- Shaft of a drone's outrunner motor. It centres rotor and propeller and carries thrust to the bearings; the torque goes from rotor to propeller by other screws.
- Heights are from the lower bearing's underside.
- Two bearings of 6 mm bore, at 0 to 6 and 12 to 18. They must slide on by hand.
- The rotor's boss, bore 5.98, sits from 19 to 27 and must not slip.
- A wave washer from 18 to 19 presses the boss and the upper bearing apart with 25 N.
- The propeller hub's pilot, bore 6.03, sits from 28.2 to 31.5; below it the hub has a recess 12 mm across. A strap crosses above at 47.
- Retaining clips DIN 6799-5, 0.7 thick, with a 0.5 shim under the lower bearing.
- 91 N upward thrust at up to 5,670 rpm.
- Wet, with farm chemicals and no upkeep.
- 7,200 a year.

One 6 mm shaft needs two fits, so I grind it in two steps. Up to the rotor's boss it is 5.992, which slides through the bearings. From there up it is 6.006: 0.026 tight in the boss and still free in the hub's pilot. The step lies at the boss's foot, so the bearings never pass the tight part.

Thrust runs through two clips. The groove at 27 holds the boss down on the shaft; the one at -1.25 to -0.5 pulls on the lower bearing through the shim. Both are 5 mm across and 0.75 wide. Their core carries the thrust and the wave washer's push: (91 + 25)/19.6 = 5.9 MPa.

The steel is stainless 420, which hardens and resists the spray. It is sawn, its ends and grooves are turned, and it is hardened before grinding. The ends have 0.4 mm chamfers to lead the bearings and the press fit. The shaft is 47.7 long and ends 2 mm under the strap.

CAD program (FreeCAD, mm):

```python
"""Motor shaft. The lower bearing's underside, the brief's zero, lies at z = 12."""

import FreeCAD as App
import Part
from FreeCAD import Vector

BEARING = (6, 19, 6)  # 626
BEARING_Z = (12, 24)
BELL_TOP = 39
SHAFT_D, JOURNAL_D, SHAFT_Z = 6.006, 5.992, (9.3, 57)  # 0.026 tight in the bell; g6 in the bearings, which slide on
PRELOAD_WASHER = (9.8, 6.2, 0.15, 1)  # outside, bore, strip, fitted height; 1.6 when free
GROOVE_D, GROOVE_WIDTH, GROOVE_Z = 5, 0.75, (10.75, BELL_TOP)  # DIN 6799 E-clips under the bearings and over the bell carry the thrust


def turned(profile):
    """A profile of (radius, place along the axis), revolved about Z."""
    points = [Vector(r, 0, h) for r, h in profile]
    face = Part.Face(Part.makePolygon(points + points[:1]))
    return face.revolve(Vector(0, 0, 0), Vector(0, 0, 1), 360)


def shaft_profile():
    (low, high), r, journal = SHAFT_Z, SHAFT_D / 2, JOURNAL_D / 2
    lower, upper = ([(land, z), (GROOVE_D / 2, z), (GROOVE_D / 2, z + GROOVE_WIDTH), (land, z + GROOVE_WIDTH)] for z, land in zip(GROOVE_Z, (journal, r)))
    return [(0, low), (journal - 0.4, low), (journal, low + 0.4), *lower, (journal, BELL_FOOT - 0.5), (r, BELL_FOOT), *upper, (r, high - 0.4), (r - 0.4, high), (0, high)]


BELL_FOOT = BEARING_Z[1] + BEARING[2] + PRELOAD_WASHER[3]  # a wave washer under its boss takes up the stack's scatter and preloads both bearings

shaft = turned(shaft_profile())

result = shaft
Part.show(result)
```
